- Seals an electrical connector box against a painted steel plate, in damp and dust, under a cover.
- Datum: the centre of the box.
- The box is folded from 1.5 mm sheet, 130 mm long and 90 mm wide, open toward the plate. Along both long sides it has 18 mm flanges.
- At both short ends only the edge of a 1.5 mm end plate meets the plate, from 65 to 66.5 mm out.
- Four M5 screws at 55 mm along and 56 mm across.
- Inside the box, an earth screw sits on the bare plate, 22.5 mm across from the centre.
- The screws close the joint by about 0.3 mm.
- 60 a year, and spares that a crew can cut from sheet.

The two short ends decide the shape. There only a 1.5 mm edge presses, so the rubber has to lie safely under it: the gasket is 140 mm long and its window 116 mm, which leaves 7 mm inside the box's end and 3.5 mm outside the end plate. Along the flanges it is as wide as the box, 126 mm, with a 76 mm window that clears the earth screw.

It is 2 mm EPDM sheet, which stands damp and ageing. Closing it by 0.3 mm is a squeeze of 15 %. EPDM swells in mineral oil, so grease must be wiped off before fitting.

A laser cuts outline, window and four 5.5 mm holes in one pass, without a die. The corners have a 5 mm radius, so the sheet does not tear there.

The part in build123d (millimetres):

```python
"""Box gasket."""

from build123d import *

CLEAR = {5: 5.5, 6: 6.6, 8: 9, 10: 11}  # ISO 273 clearance holes
BOX_W = 130
BOX_L = 90
BOX_FLANGE = 18
GASKET_T = 2
GASKET_OUT = 5
GASKET_IN = 7
BOX_SCREWS = (110, 112)


def grid(dx, dy):
    return [(i * dx / 2, j * dy / 2) for i, j in ((1, 1), (-1, 1), (-1, -1), (1, -1))]


def gasket_window():
    with BuildSketch(mode=Mode.PRIVATE) as window:
        RectangleRounded(BOX_W - 2 * GASKET_IN, BOX_L - 2 * GASKET_IN, GASKET_OUT)
    return window.sketch


with BuildPart() as gasket:
    with BuildSketch():
        RectangleRounded(BOX_W + 2 * GASKET_OUT, BOX_L + 2 * BOX_FLANGE, GASKET_OUT)
        add(gasket_window(), mode=Mode.SUBTRACT)
    extrude(amount=GASKET_T)
    with Locations(*grid(*BOX_SCREWS)):
        Hole(CLEAR[5] / 2)

result = gasket.part
```
